The lamps of our underwater vehicle each need a clear cover that keeps the sea out. It screws onto the end of a metal tube 57 mm across. Take the tube's shoulder as zero, forward positive.

From there the tube has a 51.9 mm spigot, 8 mm long. A 1.5 mm O-ring sits at its middle in a groove with a 49.7 mm floor. Then comes a male M50 × 1.5 thread from 11 to 19 mm, where the tube ends.

The lamp stands inside: a plate 45 mm across up to 26 mm, a flange 42 mm across up to 30 mm, screw heads within a 40 mm circle up to 32 mm, and a reflector 29 mm across up to 39 mm. Its light leaves forward.

The outside pressure is 3.0 MPa, in salt water at 0 to 50 °C. The cover is taken off by hand for service. Two go on each vehicle, 600 a year.

Clear, resistant to sea water and needed 600 times a year: that suits moulded acrylic.

The bulb is half an ellipsoid, 55 mm across, with a wall of 3.5 mm at rim and tip that thins to 3.25 mm between them. Curved in both directions, it carries the sea in compression, at most about 3.0 × 27.5 / 3.5 = 24 MPa. The whole piece is 81 mm long, well clear of the reflector.

A collar 23 mm long and 59 mm across at its mouth leaves material round the thread and gives the hand a grip. It tapers slightly so that it leaves the mould.

A moulded thread would need an unscrewing core. Instead the bore is moulded plain, and the 52 mm seal bore and M50 × 1.5 thread are turned afterwards. The seal bore squeezes the O-ring to 1.15 mm, or by 23%, and has a 0.8 mm chamfer to lead it in. The threads engage over 7 mm, with a relief beyond.

The model, in FreeCAD:

```python
"""Lamp dome."""

import math
import FreeCAD as App
import Part
from FreeCAD import Vector

LEAD_IN = 0.8  # chamfer that a seal or a thread passes
POD_SEAL_D = 52
POD_SEAL_L = 8
POD_THREAD = 50
POD_THREAD_L = 8
RELIEF = 3
POD_JOINT = POD_SEAL_L + POD_THREAD_L + RELIEF
DRAFT = math.tan(math.radians(0.7))
LAMP_D, LAMP_L, LAMP_COLLAR_D, LAMP_COLLAR_L = 55, 81, 59, 23
LAMP_WALL = 3.5


def polyline(*corners):
    """Edges through corners (diameter, z) of the half section."""
    return Part.makePolygon([Vector(d / 2, 0, z) for d, z in corners]).Edges


def quarter_ellipse(radius, height):
    """Edge from the tip of the bulb down to the top of the collar."""
    centre = Vector(0, 0, LAMP_COLLAR_L)
    ellipse = Part.Ellipse(centre + Vector(0, 0, height), centre + Vector(radius, 0, 0), centre)
    return Part.ArcOfEllipse(ellipse, 0, math.pi / 2).toShape()


inner, bulb = LAMP_D / 2 - LAMP_WALL, LAMP_L - LAMP_COLLAR_L
crest = POD_JOINT - 1

# rounded top edge of the drafted collar
rounding = 1
slope = math.atan(1.5 * DRAFT)
collar_top = LAMP_COLLAR_D / 2 - 1.5 * DRAFT * LAMP_COLLAR_L
centre = Vector(collar_top - rounding * math.tan((math.pi / 2 - slope) / 2), 0, LAMP_COLLAR_L - rounding)
start, middle, end = [centre + Vector(rounding * math.cos(a), 0, rounding * math.sin(a))
                      for a in (math.pi / 2, (math.pi / 2 + slope) / 2, slope)]

edges = [quarter_ellipse(LAMP_D / 2, bulb)]
edges += polyline((LAMP_D, LAMP_COLLAR_L), (2 * start.x, start.z))
edges.append(Part.Arc(start, middle, end).toShape())
edges += polyline((2 * end.x, end.z), (LAMP_COLLAR_D, 0),
                  (POD_SEAL_D + 2 * LEAD_IN, 0), (POD_SEAL_D, LEAD_IN),
                  (POD_SEAL_D, POD_SEAL_L + 1), (POD_THREAD, POD_SEAL_L + 1),
                  (POD_THREAD, crest), (POD_THREAD + 0.6, crest),
                  (POD_THREAD + 0.6, crest + RELIEF), (2 * inner, crest + RELIEF),
                  (2 * inner, LAMP_COLLAR_L))
edges.append(quarter_ellipse(inner, bulb - LAMP_WALL))
edges += polyline((0, LAMP_L - LAMP_WALL), (0, LAMP_L))

section = Part.Face(Part.Wire(edges))
dome = section.revolve(Vector(0, 0, 0), Vector(0, 0, 1), 360)

result = Part.makeSolid(dome.Shells[0])
Part.show(result)
```
